- Carries an air hose and a signal cable over a motor on a robot's wrist, and down into a rotary union.
- Held by two pipe clamps for 48.3 mm pipe, each 38 mm wide. Their centres are at one height, 110 mm apart in x and 180 mm in y. Datum: the first clamp's centre, z up. Both ends of the bow must point straight down.
- Partly under the line between the clamps stands a motor, 130 mm square, centred on x = −24, y = 114. Its top is at z = 92.
- An edge grommet for 1½ inch pipe goes into each end; the lines' M12 plug must pass.
- It moves with the wrist and gets knocked by bags. Dust, 5 to 45 °C.
- Mass at the wrist costs payload, so keep it light.
- 200 a year.

The clamps ask for 48.3 mm pipe and stand √(110² + 180²) = 211 mm apart. A half circle of 105.5 mm radius joins two upright legs in one plane, so one bend makes the piece. With a 3.2 mm wall the bore is 41.9 mm, ample for an M12 plug.

That radius is only 2.2 diameters. The outer fibre stretches by 24 / 105.5 = 23 %, more than hardened 6063-T6 stands. The pipe is therefore bent soft over a mandrel, then aged to full strength and powder coated.

Each leg runs 24 mm below the clamp's centre, which leaves 5 mm beyond the clamp for the grommet, and 175 mm above it. The bend thus begins 83 mm over the motor's top. In aluminium the bow weighs about 0.9 kg; steel would be nearly three times that.

CAD program (build123d, mm):

```python
"""Wrist bow. Leads the tool's lines over the motor and down to the rotary union, which keeps them from twisting.

The origin is the first clamp's centre, with z up; x runs toward the second clamp's centre, 58.6 degrees round from the brief's x."""

from build123d import *

CLAMP_FOOT = 52
TOOL_HOSE_D = 48.3
BRACKET_T = 6
BOW_Y = 180
BOW_LEG = 175
BOW_TAIL = 24
BOW_WALL = 3.2
BOW_SPAN = Vector(2 * CLAMP_FOOT + BRACKET_T, BOW_Y)

with BuildPart() as bow:
    with BuildLine(Plane.XZ):
        Line((0, -BOW_TAIL), (0, BOW_LEG))
        CenterArc((BOW_SPAN.length / 2, BOW_LEG), BOW_SPAN.length / 2, 180, -180)
        Line((BOW_SPAN.length, BOW_LEG), (BOW_SPAN.length, -BOW_TAIL))
    with BuildSketch(Plane.XY.offset(-BOW_TAIL)):
        Circle(TOOL_HOSE_D / 2)
        Circle(TOOL_HOSE_D / 2 - BOW_WALL, mode=Mode.SUBTRACT)
    sweep()

result = bow.part
```
